The middle segment of a prosthetic finger joins the first segment to a fingertip that curls 55 degrees when the segment is held back by an object. In mm from its rear pivot (x rearward, z to the nail), it turns on a 2 mm pin between cheeks 15.6 apart, round a rocker 10 wide on the same pin; two lugs at x 3, z 6.2 to 9.6 stop it when straight. The tip's tongue, 8.8 wide, turns on a 2 mm pin at x -35, and its link, 1.5 thick on the centre line, rises toward the nail as it curls; the link's pin enters the tip from the side at x -31.8, z 1.7. A spring 3 across and 14 long presses on the rocker at x 1, y 3.7, z 4 with up to 3.3 N. The pad takes 10 N at x -57; indoors, 80 a year.

Rocker, link, spring and tongue all have to fit inside a 15 mm width, which leaves 0.3 mm a side between the cheeks. The shell is PETG, printed on its back, with the pivots sized in line.

The rear is hollowed to 10.6 mm for the rocker and keeps walls of 2.2 mm. The front forms a clevis 9.4 mm wide round the tongue. The edge of its floor is cut at 55 degrees and is the curled tip's stop.

One side stays solid beside the link and holds a 3.5 mm bore, 7.8 mm deep, which guides more than half of the spring.

When the tip curls, the link needs more height than the shell has, so it rises into a slot 1.9 mm wide in the back. Chamfers of 1 mm under the slot lead it in.

The knock gives 10 N x 57 mm = 0.57 N m, taken by shoulders 3 mm behind the pivot. A 2.3 mm side hole admits the link's pin.

CAD program (build123d, mm):

```python
"""Finger middle segment. The white shell, with the spring's bore; the tip link rises into its slot as the tip curls, led in by the chamfers under it."""

import math
from collections import namedtuple
from build123d import *

CUT, KEEP = Mode.SUBTRACT, Mode.INTERSECT
X, Y, Z = (1, 0, 0), (0, 1, 0), (0, 0, 1)
Hole = namedtuple("Hole", "at along d depth")
PIN = 2
PIN_PRESS, PIN_RUN = PIN - 0.02, PIN + 0.1  # reamed for a press fit in plastic, drilled for a running fit
SLOT = 1.9                                  # lengthwise slots in the backs of the segments
MIDDLE = 35
CURL = 55
LEVER_R = 3.6
LEVER_ANGLE = 62
LINK_THICK = 1.5
ROCKER_HALF = 5
ROCKER_R = 4.6
SIDE_GAP = 0.3
SLOT_LEAD, SLOT_LEAD_END = 1, -19                                               # chamfer under the middle segment's slot, and its front end
SPRING_SEAT = (1, 3.7, 4)
SPRING_LENGTH = 14
SPRING_D = 3
MIDDLE_STOP = 3                                                                 # behind the middle axis, the shoulders that meet when the finger is straight
TONGUE_HALF, TONGUE_R, SHOULDER = 4.4, 4.6, 7                                   # the tip's clevis
MIDDLE_ROWS = [(7, 7.5, 8.5, -8, 3.2, 3), (-18, 7.5, 8.4, -7.7, 3.2, 3), (-43, 7.3, 7.9, -7, 3.2, 3)]


def turned(p, angle):
    """A point (x, z) of a digit after flexing by that angle."""
    c, s = math.cos(math.radians(angle)), math.sin(math.radians(angle))
    return p[0] * c - p[1] * s, p[0] * s + p[1] * c


def moved(p, by):
    return p[0] + by[0], p[1] + by[1]


TIP_PIN = turned((0, LEVER_R), -LEVER_ANGLE)


def outline(*corners):
    """A polygon; a third number rounds that corner."""
    points, ends = [Vector(c[0], c[1]) for c in corners], []
    for k, corner in enumerate(corners):
        here, r = points[k], corner[2] if len(corner) > 2 else 0
        a, b = (points[k - 1] - here).normalized(), (points[(k + 1) % len(points)] - here).normalized()
        half = math.radians(a.get_angle(b)) / 2
        ends.append((here + a * (r / math.tan(half)), here + (a + b).normalized() * (r / math.sin(half) - r), here + b * (r / math.tan(half))) if r else (here,))
    edges = []
    for end, following in zip(ends, ends[1:] + ends[:1]):
        if len(end) > 1:
            edges.append(Edge.make_three_point_arc(*end))
        edges.append(Edge.make_line(end[-1], following[0]))
    return Face(Wire(edges))


def rect(u0, u1, v0, v1, r=0, below=None):
    low = r if below is None else below
    return outline((u0, v0, low), (u1, v0, low), (u1, v1, r), (u0, v1, r))


def along_x(sketch, x0, x1, mode=Mode.ADD):
    """Extrudes a sketch drawn in y and z."""
    return extrude(Plane.YZ.offset(x0) * sketch, x1 - x0, X, mode=mode)


def along_y(sketch, y0, y1, mode=Mode.ADD):
    """Extrudes a sketch drawn in x and z."""
    return extrude(Plane.XZ.offset(-y0) * sketch, y1 - y0, Y, mode=mode)


def along_z(sketch, z0, z1, mode=Mode.ADD):
    return extrude(Plane.XY.offset(z0) * sketch, z1 - z0, Z, mode=mode)


def block(x0, x1, y0, y1, z0, z1, mode=Mode.ADD, at=Location()):
    return extrude(at * Pos(0, 0, z0) * rect(x0, x1, y0, y1), z1 - z0, Plane(at).z_dir, mode=mode)


def drill(holes):
    add([Solid.make_cylinder(h.d / 2, h.depth, Plane(origin=h.at, z_dir=h.along)) for h in holes], mode=CUT)


def cross_hole(p, d, y0, y1):
    return Hole((p[0], y0, p[1]), Y, d, y1 - y0)


def segment_skin(rows):
    return loft([Plane.YZ.offset(x) * rect(-half, half, bottom, top, above, below) for x, half, top, bottom, above, below in rows])


def tip_clevis(length):
    """Room for the tip's tongue at the end of a segment; the floor's edge is its stop when curled."""
    stop = [moved(turned(p, CURL), (-length, 0)) for p in ((2, -TONGUE_R), (-9, -TONGUE_R))]
    block(-length - 9, -length + 16, -TONGUE_HALF - 0.3, TONGUE_HALF + 0.3, -5.4, 6.3, CUT)
    along_y(outline(*stop, (-length - 9, -9), (-length - 9, 0)), -TONGUE_HALF - 0.3, TONGUE_HALF + 0.3, CUT)


def segment_nose(length):
    """Side view of a segment's front end: a shoulder above, round cheeks below."""
    return [(-length - SHOULDER, 10), (-length - SHOULDER, 1.5), (-length - 6.7, 1.2), (-length - 6.7, -6.8, 6.6), (-length + 4, -6.8), (-length + 14, -10)]


MIDDLE_HOLES = [cross_hole((0, 0), PIN_RUN, -7.6, 7.6), cross_hole((-MIDDLE, 0), PIN_PRESS, -7.5, 7.5)]

half, narrow, mouth = ROCKER_HALF + SIDE_GAP, TONGUE_HALF + SIDE_GAP, -ROCKER_R - 0.6
floor, roof, edge = SPRING_SEAT[0] - SPRING_LENGTH, 6.8, SLOT / 2
with BuildPart() as room:
    block(-27, mouth, -narrow, narrow, -6, roof)
    along_x(outline((-edge - SLOT_LEAD, roof), (edge + SLOT_LEAD, roof), (edge, roof + SLOT_LEAD), (-edge, roof + SLOT_LEAD)), SLOT_LEAD_END, 0)
    block(floor - 2, mouth, LINK_THICK / 2 + SIDE_GAP, narrow, 1, roof + SLOT_LEAD, CUT)
    block(mouth, 8, -half, half, -11, roof)
    block(-1.4, 8, -half, half, 0, 10)
with BuildPart() as p:
    segment_skin(MIDDLE_ROWS)
    along_y(outline(*segment_nose(MIDDLE), (-7, -10), (-3.5, -6.5), (6.5, -6.5, 6.4), (6.5, 3.2, 6), (MIDDLE_STOP, 5.7), (MIDDLE_STOP, 10)), -8, 8, KEEP)
    add(room.part, mode=CUT)
    tip_clevis(MIDDLE)
    along_z(rect(-30, 0, -SLOT / 2, SLOT / 2, 0.9), 5, 10, CUT)
    drill([*MIDDLE_HOLES, Hole((floor, *SPRING_SEAT[1:]), X, SPRING_D + 0.5, mouth - floor),
           cross_hole(moved(TIP_PIN, (-MIDDLE, 0)), 2.3, -8, -4)])                     # way in for the lever pin

result = p.part
```
